- Presses a syringe barrel down into a V-shaped seat on a laboratory pump; the user lifts it and swings it aside to load.
- Carried by a vertical post, 37.5 mm from the syringe's centre line. A spring pulls the post down with 6 to 17 N.
- The post's head comes up into the bar from below: 2 mm high, 9 mm in diameter, with two flats 7 mm apart. The bar must turn with it. An M4 stud runs on to 10 mm above the head's underside, and a knob with a 12 mm neck screws down on it.
- Barrels are 6.5 to 32 mm in diameter. The smallest stands only 0.5 mm above the block round the V.
- The block is 51 mm long along the syringe.
- Edges must be safe for gloves. Quantity: 400 a year.

The smallest barrel stands just 0.5 mm proud. A hook round the 32 mm barrel would come down outside the V, which is 22.5 mm across, and land on the block before the bar reached the smallest barrel. A flat pad would meet the barrel first, but would only add a part. So this is a plain bar with a flat underside, milled from 6061 flat and anodised.

It is 51 mm long, from 7.5 mm behind the post to 43.5 mm in front, 6 mm past the barrel's centre line. The width of 24 mm gives the barrel a long line of contact.

Thickness is settled by the stud: 4 mm of bar leaves 6 mm of thread for the knob. Bending is slight. 17 N × 37.5 mm = 640 N mm, and the 11.5 mm of full-thickness metal beside the slot makes that 21 MPa.

The slot for the head is 7.1 mm wide and 2 mm deep, so the flats key the bar with 0.1 mm of play. At 12.5 mm long its round ends clear the head, and an end mill cuts it directly. Corners are 3.5 mm round and both faces have 0.5 mm chamfers.

CAD program (FreeCAD, mm):

```python
"""Clamp bar."""

import FreeCAD as App
import Part
from FreeCAD import Vector

BAR_W, BAR_L, BAR_T, BAR_R, BAR_BACK, BAR_HOLE, BAR_EDGE = 24, 51, 4, 3.5, 7.5, 4.1, 0.5
HEAD_H = 2
HEAD_SLOT = (12.5, 7.1)

bar = Part.makeBox(BAR_W, BAR_L, BAR_T, Vector(-BAR_W / 2, BAR_BACK - BAR_L, 0))
upright = [e for e in bar.Edges if abs(e.CenterOfMass.z - BAR_T / 2) < 0.01]
bar = bar.makeFillet(BAR_R, upright)
rims = [e for e in bar.Edges if abs(e.CenterOfMass.z - BAR_T / 2) > 0.01]
bar = bar.makeChamfer(BAR_EDGE, rims)
bar = bar.cut(Part.makeCylinder(BAR_HOLE / 2, BAR_T + 2, Vector(0, 0, -1)))

r = HEAD_SLOT[1] / 2
x = HEAD_SLOT[0] / 2 - r
slot = Part.Wire([
    Part.LineSegment(Vector(-x, -r, 0), Vector(x, -r, 0)).toShape(),
    Part.Arc(Vector(x, -r, 0), Vector(x + r, 0, 0), Vector(x, r, 0)).toShape(),
    Part.LineSegment(Vector(x, r, 0), Vector(-x, r, 0)).toShape(),
    Part.Arc(Vector(-x, r, 0), Vector(-x - r, 0, 0), Vector(-x, -r, 0)).toShape(),
])
bar = bar.cut(Part.Face(slot).extrude(Vector(0, 0, HEAD_H)))

result = bar
Part.show(result)
```
